- At each end of a two-way tug, holds a safety scanner and, below it, a magnetic sensor that follows floor tape.
- Datum: the end bulkhead's outer face, with y away from the vehicle; the centreline; the floor.
- Bulkhead: steel, from z = 108 up; M5 threads 55 each side at z = 117.
- Scanner: 0.8 kg, 80 deep, its back at y = 105, M5 threads 28 each side at z = 151. Its 20 mm window must be set to the middle of a 23 mm slit.
- Tape sensor: 0.25 kg, top at z = 50, middle at y = 36, M4 holes 50 each side. Steel close by disturbs it.
- A terminal box sits on the bulkhead from z = 150 up, 28 deep with its plugs.
- Dusty, with constant small jolts. 240 a year.

Two sensors at different heights and distances hang from one bulkhead, so a single strip folded three times reaches both. It is 3 mm aluminium 5052, 130 mm wide, laser-cut and anodised. Aluminium does not disturb the tape sensor.

The strip's upright lies on the bulkhead and runs down below its lower edge to a foot at z = 50, which carries the tape sensor. At z = 135, under the terminal box, it turns outward to an upstand at y = 105 for the scanner.

The scanner's holes are slots that allow 2 mm up or down. Its window has only 1.5 mm to spare on each side of the slit.

The scanner's weight acts about 145 mm out: 0.8 × 9.81 × 0.145 = 1.1 N m. On a 130 × 3 section that is 6 MPa.

The model, in CadQuery:

```python
"""Sensor bracket. Holds the scanner in front of the end bulkhead and the guide sensor under it, clear of steel.

Here y = 0 is the middle of the vehicle and -y points outward, so the bulkhead's outer face lies at y = -590; z = 0 is the floor.
"""

import cadquery as cq

CLEAR = {3: 3.4, 4: 4.5, 5: 5.5, 6: 6.6, 8: 9, 10: 11}
PLATE = 5
LIGHT_PLATE, LIGHT_BEND = 3, 3
END_Y = 585
SCANNER_Y, SCANNER_SCREWS, SCANNER_SLOT = -695, (56, 151), 4  # its height is set in slots
SENSOR_BRACKET_W, SENSOR_ARM_Z, SENSOR_FOOT_Z, SENSOR_FOOT_Y, SENSOR_SCREWS = 130, 132, 50, -642, (110, 117)
GUIDE_SENSOR_Y = -626
GUIDE_SCREWS = 100
SIDES = (1, -1)

face = -END_Y - PLATE
back = face - LIGHT_PLATE
foot_top = SENSOR_FOOT_Z + LIGHT_PLATE
arm_top = SENSOR_ARM_Z + LIGHT_PLATE
scanner_back = SCANNER_Y + LIGHT_PLATE
top = SCANNER_SCREWS[1] + 10

# Foot, back, arm and scanner plate, with sharp corners
bracket = (
    cq.Workplane("YZ")
    .polyline([
        (SENSOR_FOOT_Y, SENSOR_FOOT_Z),
        (face, SENSOR_FOOT_Z),
        (face, arm_top),
        (scanner_back, arm_top),
        (scanner_back, top),
        (SCANNER_Y, top),
        (SCANNER_Y, SENSOR_ARM_Z),
        (back, SENSOR_ARM_Z),
        (back, foot_top),
        (SENSOR_FOOT_Y, foot_top),
    ])
    .close()
    .extrude(SENSOR_BRACKET_W / 2, both=True)
)

# Bends: the inside and the outside of each corner
inner = [(back, foot_top), (back, SENSOR_ARM_Z), (scanner_back, arm_top)]
outer = [(face, SENSOR_FOOT_Z), (face, arm_top), (SCANNER_Y, SENSOR_ARM_Z)]
for corners, radius in ((inner, LIGHT_BEND), (outer, LIGHT_BEND + LIGHT_PLATE)):
    for y, z in corners:
        bracket = bracket.edges(cq.selectors.NearestToPointSelector((0, y, z))).fillet(radius)

# Screws into the bulkhead
bracket = (
    bracket.copyWorkplane(cq.Workplane("XZ", origin=(0, back, 0)))
    .pushPoints([(s * SENSOR_SCREWS[0] / 2, SENSOR_SCREWS[1]) for s in SIDES])
    .circle(CLEAR[5] / 2)
    .cutBlind(-LIGHT_PLATE)
)

# Scanner slots
bracket = (
    bracket.copyWorkplane(cq.Workplane("XZ", origin=(0, SCANNER_Y, 0)))
    .pushPoints([(s * SCANNER_SCREWS[0] / 2, SCANNER_SCREWS[1]) for s in SIDES])
    .slot2D(SCANNER_SLOT + CLEAR[5], CLEAR[5], 90)
    .cutBlind(-LIGHT_PLATE)
)

# Guide sensor screws
bracket = (
    bracket.copyWorkplane(cq.Workplane("XY", origin=(0, 0, foot_top)))
    .pushPoints([(s * GUIDE_SCREWS / 2, GUIDE_SENSOR_Y) for s in SIDES])
    .circle(CLEAR[4] / 2)
    .cutBlind(-LIGHT_PLATE)
)

result = bracket
```
